- Two of these hold the side webs of a sheet-metal channel apart where a gear motor hangs from the front web.
- Datum: the webs' lower edges. The inner faces are 135 mm apart.
- An M8 bolt enters each end, 17 mm above the datum. The two pieces sit 60 mm apart along the channel. Bolts reach up to 12 mm in.
- A moving belt passes overhead, its underside 38 mm above the datum. Keep at least 3 mm clear. Below, there is room to 3 mm under the datum.
- Motor weight and chain pull try to tilt the front web about the channel's length, with 12 N m at each piece.
- Wood dust, dry.
- 200 a year.

A plain spacer would only hold the distance. Here the web also wants to tilt, so the end face must be tall as well as square.

I use S235 flat bar, 16 × 35, standing on edge and sawn to 135 mm. The bolt sits in the middle of the end face, 17.5 mm from its upper and lower edges. The tilt therefore adds 12 / 0.0175 = 690 N to the bolt's pull, little for a tightened M8. A 20 mm round would give only 10 mm of lever and 1,200 N.

The height uses the room: the top ends 35 − 0.5 = 34.5 mm above the webs' edges, 3.5 under the belt, and the bottom stands 0.5 mm below them.

Each end has an M8 thread 16 deep, more than the bolts' 12. The core hole runs 5 mm further for the tap. The 16 mm width leaves 4 mm of steel beside the thread. Zinc plating keeps off rust.

The part in CadQuery (millimetres):

```python
"""Motor tie. Its origin is its middle, 17 above the webs' lower edges; y points up and z runs from web to web."""

import cadquery as cq

CORE = {4: 3.3, 5: 4.2, 8: 6.8, 10: 8.5}  # tapping drills
CORE_BEYOND, DRILL_POINT = 5, 0.3  # a blind thread's core hole past it; a drill's point, by its diameter
BED_W = 140
BED_T = 2.5
WEB_IN = BED_W / 2 - BED_T
TIE_TAP = 16
MOTOR_TIE = (16, 35)  # a flat on edge, whose square face ends 3.5 under the return run


def blind_thread(d, depth):
    core = CORE[d]
    core_depth = depth + CORE_BEYOND
    return (
        cq.Workplane("XZ")
        .polyline([
            (0, 0),
            (d / 2, 0),
            (d / 2, -depth),
            (core / 2, -depth),
            (core / 2, -core_depth),
            (0, -core_depth - DRILL_POINT * core),
        ])
        .close()
        .revolve(360, (0, 0), (0, 1))
    )


def make_motor_tie():
    thread = blind_thread(8, TIE_TAP).translate((0, 0, WEB_IN))  # M8
    return (
        cq.Workplane("XY")
        .box(*MOTOR_TIE, 2 * WEB_IN)
        .cut(thread)
        .cut(thread.mirror("XY"))
    )


result = make_motor_tie()
```
